- Job: carries an electrical feedthrough on the back of an ultra-high-vacuum flange and leads its wires in.
- Datum: the centre of the outer sealing face.
- Outer end: mates with a CF16 flange, 34 mm across, on a 21.25 mm copper gasket. Knife edge 18.3 mm, recess 21.4 mm, six M4 fastenings on a 27 mm circle. The mating flange has 4.4 mm clearance holes.
- Inner end: enters a 19.1 mm socket in a 304L flange. The socket's floor is 59.5 mm from the datum, with a 16 mm hole beyond it.
- Inside: a ceramic disk 15.7 mm across must slide through.
- Loads: 1 bar from outside, and the gasket's clamping force.
- Environment: 1e-10 mbar inside, bake-out at 250 °C.
- Quantity: 80 a year.

The port is one vacuum wall from gasket to socket, so I turn flange and tube from one piece of 304L bar. A separate tube would add a vacuum weld close to the knife edge. At 80 a year the extra chips matter less than another joint to leak-test.

The bore is 16 mm, which passes the 15.7 mm ceramic disk and lines up with the hole in the main flange. The tube is 19 mm outside and drops into the 19.1 mm socket. Its 1.5 mm wall sees under 1 MPa from the air (0.1 MPa × 9.5 / 1.5), so welding and handling set the thickness.

The tube ends square, 59.5 mm behind the sealing face, and seats on the socket's floor. The flange is 7.5 mm thick. Its six holes are tapped M4 right through, so studs can stand in it.

The model, in CadQuery:

```python
"""Side port."""

from math import radians, tan
import cadquery as cq

EDGE = 0.5  # broken edges
CF16_D = 34
CF16_T = 7.5
CF16_PCD = 27
CF16_RECESS = 21.4
CF16_KNIFE = 18.3
KNIFE_DEPTH, KNIFE_SLOPE, FLOOR = 0.65, 20, 1.2
PORT_D = 19
PORT_FACE = 69.5
PORT_BORE, SOCKET_FLOOR = 16, 10  # PORT_FACE and SOCKET_FLOOR are measured along the port from the main flange's sealing plane


def section(*corners):
    """The half section of a round piece, from (diameter, z) corners."""
    return cq.Workplane("XZ").polyline([(d / 2, z) for d, z in corners]).close()


def knife_edge(recess, tip):
    """From the floor of the recess over the edge to the sealing face, which is z = 0."""
    valley = KNIFE_DEPTH + (recess - tip) / 2 * tan(radians(KNIFE_SLOPE))
    return [(tip - 0.4, -FLOOR), (tip, -KNIFE_DEPTH), (recess, -valley), (recess, 0)]


def rim(d, z0, z1, edge=EDGE):
    """An outside diameter from z0 to z1 with both edges broken."""
    step = edge if z1 > z0 else -edge
    return [(d - 2 * edge, z0), (d, z0 + step), (d, z1 - step), (d - 2 * edge, z1)]


end = SOCKET_FLOOR - PORT_FACE
port = (
    section((PORT_BORE, -FLOOR), *knife_edge(CF16_RECESS, CF16_KNIFE), *rim(CF16_D, 0, -CF16_T),
            (PORT_D, -CF16_T), (PORT_D, end), (PORT_BORE, end))
    .revolve(360, (0, 0, 0), (0, 1, 0))
    .copyWorkplane(cq.Workplane("XY"))
    .polarArray(CF16_PCD / 2, 0, 360, 6)
    .hole(4)
)

result = port
```
